This is the outer shell of a replaceable surge-protection plug, which is pulled by hand with up to 50 N and stands beside others at 18 pitch. From the plug's underside and centre, its bay is 40.7 long up to z 18.5 and 45.5 above, with end slots 2.4 wide to x ±21.1 below that level and ±26.7 above. Over z 28.5 a board cover leaves a window 46 wide, and outside it nothing may pass that height. Inside goes a frame 36.9 × 14.7, 37.9 high, whose floor is 37.7 × 15.5 up to z 2.1, with barbs 2 wide standing out to y ±8.35 at x ±16.9, z 3.3 to 5.3; a red flag slides at z 38 to 39, seen through a clear pane 4.4 × 12.6 × 1 at x −17.5, which snaps in with two barbs 1.6 wide at x −17.3, standing out to y ±6.7 at z 40.1 to 41.3. V-0 plastic is required, and 400,000 are needed a year.

The shell must stretch over the frame's barbs, which stand about 0.5 mm into its walls, so I choose unfilled PA6 V-0: glass fibre would make it brittle there. Walls are 1 mm at the open end and thicken upwards with the draft, the crown is 1.8 mm, and the width 17.8 mm leaves 0.2 mm to the next plug.

Windows of 3.4 × 2.2 mm take the four barbs. Four inner ribs meet the frame's top, so a push on the crown goes straight to the frame.

Below the cover the body is 40 mm long. Above it the nose widens to 45 mm, and the overhang at each end is the grip, with three grooves; a slot cores it out to keep the walls even. Fins 1.8 mm thick fill the bay's end slots, and keels below them have a lead-in that guides the plug down.

The pane's seat is 1.1 mm deep, so the pane lies 0.1 mm under the crown, with pockets beneath for its barbs. Side slides in the mould form grips and windows.

CAD program (build123d, mm):

```python
"""Plug cap."""

from build123d import *

DRAFT = 0.5
PLAY = 0.2
RIB = 1.2
CUT = Mode.SUBTRACT
RAIL_H = 7.5
COVER_Z = RAIL_H + 44  # DIN 43880: only the nose passes the board's cover
SHOULDER = COVER_Z - 0.3
BAY_Z = 23
LEDGE_Z = 41.5
LABEL = (14.6, 3.2)
LABEL_DEPTH = 0.1
CAP_L, CAP_W, CAP_H, NOSE, CROWN_R, CAP_WALL, CAP_TOP = 40, 17.8, 43, 45, 170, 1, 1.8
GRIP_Z, GRIP_SLOT_X, GRIP_SLOT_Z, GROOVES_Z = 29.5, (20.1, 21.2), (30.5, 40.3), (34.4, 36.8, 39.2)
FIN_X, FIN_W, KEEL_X, LEAD = 26.4, 1.8, 20.8, 1.2
PANE_X, PANE_L, PANE_W, PANE_T = -17.5, 4.6, 12.8, 1
PANE_BARB_X, PANE_BARB_W, PANE_BARB_Z = -17.3, 1.6, CAP_H - 1.7
CAP_SNAP_X, CAP_SNAP_Z, CAP_SNAP_W, CAP_SNAP_H, CAP_LABEL_Z = 16.9, 4.2, 3.4, 2.2, 3.4
FRAME_H = 37.9
CAP_RIB_X = 15.2
FLAG_Z = (FRAME_H + 0.1, FRAME_H + 1.1)
PATCH_X = -14.3


def span(middle, size):
    return middle - size / 2, middle + size / 2


def sided(sign, pair):
    return sign * pair[0], sign * pair[1]


def patch(u, v, mode=Mode.ADD):
    """A rectangle between two pairs of limits, in the open sketch."""
    with Locations((sum(u) / 2, sum(v) / 2)):
        Rectangle(abs(u[1] - u[0]), abs(v[1] - v[0]), mode=mode)


def block(way, x, y, z, mode=Mode.ADD, r=0, taper=DRAFT):
    """A rib or pocket in the open part. Along `way` it narrows from the first limit to the second."""
    plane, u, v, (root, tip) = {"x": (Plane.YZ, y, z, x), "y": (Plane.ZX, z, x, y), "z": (Plane.XY, x, y, z)}[way]
    with BuildPart() as prism:
        with BuildSketch(plane.offset(root)) as outline:
            patch(u, v)
            if r:
                fillet(outline.vertices(), r)
        extrude(amount=tip - root)
        if taper:
            draft(prism.faces().filter_by(plane, reverse=True), plane.offset(root), taper if tip > root else -taper)
    add(prism.part, mode=mode)


def crown(depth, mode):
    """The curve of the plug's top, or one that lies deeper, in the open sketch."""
    with Locations((0, CAP_H - CROWN_R)):
        Circle(CROWN_R - depth, mode=mode)


def cap_room():
    """The hollow of the cap, with a rib over the slide, four that bear on the frame, and room for the pane's barbs and gate"""
    with BuildPart() as room:
        block("z", span(0, CAP_L - 2 * CAP_WALL), span(0, CAP_W - 2 * CAP_WALL), (0, CAP_H))
        with BuildSketch(Plane.XZ):
            crown(CAP_TOP, Mode.ADD)
        extrude(amount=CAP_W, both=True, mode=Mode.INTERSECT)
        block("z", (PATCH_X, CAP_L / 2), span(0, 1), (CAP_H, FLAG_Z[1] + 0.3), CUT)
        for x in (-CAP_RIB_X, CAP_RIB_X):
            for k in (-1, 1):
                block("z", span(x, RIB), sided(k, (PANE_W / 2 + 0.3, CAP_W)), (CAP_H, FRAME_H), CUT)
        block("z", span(PANE_BARB_X, PANE_BARB_W + 2 * PLAY), span(0, PANE_W + 1.2), (FLAG_Z[0], PANE_BARB_Z + 0.05))
        block("z", span(PANE_X + PANE_L / 2, 1.1), span(0, 2.5), (FLAG_Z[1], PANE_BARB_Z + 0.4))
    return room.part


guide_z = LEDGE_Z - BAY_Z + PLAY
with BuildPart() as cap:
    with BuildSketch(Plane.XZ) as profile:
        patch(span(0, NOSE), (GRIP_Z, CAP_H + 1))
        crown(0, Mode.INTERSECT)
        fillet(profile.vertices().group_by(Axis.Y)[-1], 0.8)
        patch(span(0, CAP_L), (0, GRIP_Z))
        with Locations([(s * (NOSE / 2 + 0.9), z) for s in (-1, 1) for z in GROOVES_Z]):
            Circle(1.35, mode=CUT)
    extrude(amount=CAP_W / 2, both=True)
    for s in (-1, 1):
        # under each grip a skirt, two runners and the fin with its keel; a slot cores the grip out
        out = sided(s, (CAP_L / 2, NOSE / 2))
        block("x", out, span(0, 13.6), (SHOULDER - BAY_Z - 0.7, GRIP_Z), taper=0)
        block("x", sided(s, (CAP_L / 2, FIN_X)), span(0, FIN_W), (guide_z, COVER_Z - BAY_Z))
        block("x", sided(s, (CAP_L / 2, KEEL_X)), span(0, FIN_W), (LEAD, guide_z), taper=0)
        block("z", sided(s, (KEEL_X - 1.6, KEEL_X)), span(0, FIN_W), (LEAD, 0), taper=25)  # lead-in
        for k in (-1, 1):
            block("x", out, sided(k, (5.8, 6.8)), (guide_z, GRIP_Z), taper=0)
            block("y", sided(s, GRIP_SLOT_X), (k * CAP_W / 2, 0), GRIP_SLOT_Z, CUT)
    add(cap_room(), mode=CUT)
    # status window with the pane's seat, and snap windows
    with BuildSketch(Plane.XZ):
        patch(span(PANE_X, PANE_L), (GRIP_Z, CAP_H))
        crown(0.1 + PANE_T, CUT)
    extrude(amount=PANE_W / 2, both=True, mode=CUT)
    block("z", (-18.5, PANE_X + PANE_L / 2), span(0, PANE_W - 1.2), (CAP_H, FLAG_Z[0]), CUT, taper=0)
    with BuildSketch(Plane.XZ):
        with Locations((-CAP_SNAP_X, CAP_SNAP_Z), (CAP_SNAP_X, CAP_SNAP_Z)):
            Rectangle(CAP_SNAP_W, CAP_SNAP_H)
    extrude(amount=CAP_W, both=True, mode=CUT)
    # label field
    with BuildSketch(Plane.XZ.offset(CAP_W / 2)), Locations((0, CAP_LABEL_Z)):
        SlotOverall(*LABEL)
    extrude(amount=-LABEL_DEPTH, mode=CUT)

result = cap.part
```
